We need the columns that hold the upper structure of an indoor serving robot above its chassis plate. Take the top of the chassis plate as zero. The next plate's underside lies at 108 mm. Four columns stand on a 224 × 152 mm rectangle.

The chassis plate is 6 mm thick and has a 9 mm hole under each column. Above, a stack of plates and spacers 33 mm thick, whose plates also have 9 mm holes, has to be clamped down onto the column. Both joints must come apart separately, because the chassis is tested before the upper stack goes on.

With the robot laden, braking and leaned on, one column sees up to 400 N down; empty, braking can lift it with 50 N. Dry indoor air. 2,000 a year.

The column sets a height of 108 mm and has to take a screw from each end, independently. That suits a turned piece of free-cutting steel, 11SMnPb30, which drills and taps cleanly. The 16 mm round needs only facing to length, drilling and tapping.

The 9 mm holes call for M8. Each end has 21 mm of full thread, with the tapping drill running on to 25.5 mm. An M8 × 50 through the 33 mm stack engages 17 mm, and an M8 × 20 through the chassis plate 14 mm, so neither screw bottoms. More than 50 mm stays solid between the two holes.

Around a 9 mm hole the 16 mm end bears on 137 mm², so 400 N presses only 3 MPa. The diameter is set by the 4 mm of steel left around the thread, not by the load. Zinc plating is enough indoors.

CAD program (build123d, mm):

```python
"""Post."""

from build123d import *

PLATE_Z = 68
PLATE_T = 6
PLATE_TOP = PLATE_Z + PLATE_T
POST_D = 16
SUPPORT_Z = 182
TAP_DRILL = {3: 2.5, 4: 3.3, 5: 4.2, 6: 5, 8: 6.8}


def posts(plane, points, d, length, taper=0.0, mode=Mode.ADD):
    """Round bosses that rise from the plane."""
    with BuildSketch(plane) as rounds:
        with Locations(*points):
            Circle(d / 2)
    extrude(rounds.sketch, length, taper=taper, mode=mode)


def holes(plane, points, d, depth, taper=0.0):
    """Round holes that run from the plane along its normal, or against it if depth is negative."""
    posts(plane, points, d, depth, taper, Mode.SUBTRACT)


def drilled(plane, points, d, depth):
    """Blind holes with a drill's point, along the plane's normal."""
    holes(plane, points, d, depth)
    for point in points:
        add(Solid.make_cone(d / 2, 0, 0.3 * d, Plane(plane.from_local_coords((*point, depth)), z_dir=plane.z_dir)), mode=Mode.SUBTRACT)


def tapped(plane, points, d, depth):
    """Blind threads along the plane's normal, drilled deeper than they are tapped."""
    holes(plane, points, d, depth)
    drilled(plane, points, TAP_DRILL[d], depth + d / 2 + 0.5)


POST_L, POST_THREAD = SUPPORT_Z - PLATE_TOP, 21

with BuildPart() as post:
    posts(Plane.XY, [(0, 0)], POST_D, POST_L)
    for end in (Plane.XY, Plane((0, 0, POST_L), z_dir=(0, 0, -1))):
        tapped(end, [(0, 0)], 8, POST_THREAD)

result = post.part
```
